Design one small bracket for three places inside a robot's painted covers, which are 1.5 mm aluminium 5052. Ten go into each robot, 1,500 a year.

- Four hold the base cover to the frame. An M4 screw arrives parallel to the cover's wall, 18.5 mm in from its inner face, and only from one side: no tool reaches the other.
- Four are ledges above and below a slot in that cover. They stop the thin plates behind it from being pushed away: 50 N, 13 mm from the wall.
- Two stand on a floor plate and carry the lower edge of a door.
- Nothing may show on the cover's outside, and cleaning agents must find no bare joint.

All three places want the same thing: a flat leg on the wall and another standing square to it. One angle serves them all, so there is a single blank and a single bend.

It is 5052, like the covers, and of the same 1.5 mm sheet, so it can be spot-welded to their inner faces and painted with them. The weld needs an electrode on the outside too: a broad, flat one keeps its mark shallow, and what is left is filled and sanded flush before painting, so that the fixing doesn't show. Both legs are 26 mm long, and the tab is 18 mm wide.

A 5.4 mm hole, 18.5 mm from the wall, takes a press-in M4 nut, since nobody can hold a loose one there. It leaves 7.5 mm from its centre to the leg's end. The ledges and door tabs have the hole too, unused, which is cheaper than a second part.

As a ledge, the leg bends with 50 × 11.5 = 575 N mm. Its section, 18 × 1.5²/6 = 6.75 mm³, sees 85 MPa, about half of the sheet's yield.

The part in OpenSCAD (millimetres):

```openscad
// Shell tab.
// Its back, at x = 0, is spot-welded to the base cover or the door. Four are screwed
// to the frame; four are ledges for the plates above and below the slot; two on the
// door stand on the floor plate.

$fn = 96;

WIDTH = 420;
SKIN_T = 1.5;
TAB_W = 18;
TAB_LEG = 26;
STAY_Y = 190;
CLINCH_4 = 5.4;  // hole
INNER_Y = WIDTH / 2 - SKIN_T;

eps = 0.01;

function arc(c, r, a0, a1, n = $fn / 4) =
    [for (i = [0:n]) let (a = a0 + (a1 - a0) * i / n) c + r * [cos(a), sin(a)]];

// Sheet folded square, its outer faces on x = 0 and z = 0, with inner bend radius r.
module bent(leg, t, length, r) {
    c = [-r - t, r + t];
    rotate([90, 0, 0])
        linear_extrude(length, center = true)
            polygon(concat(
                [[-leg, 0]],
                arc(c, r + t, -90, 0),
                [[0, leg], [-t, leg]],
                arc(c, r, 0, -90),
                [[-leg, t]]
            ));
}

module shell_tab() {
    difference() {
        bent(TAB_LEG, SKIN_T, TAB_W, SKIN_T);
        translate([STAY_Y - INNER_Y, 0, -eps])
            cylinder(d = CLINCH_4, h = SKIN_T + 2 * eps);
    }
}

shell_tab();
```
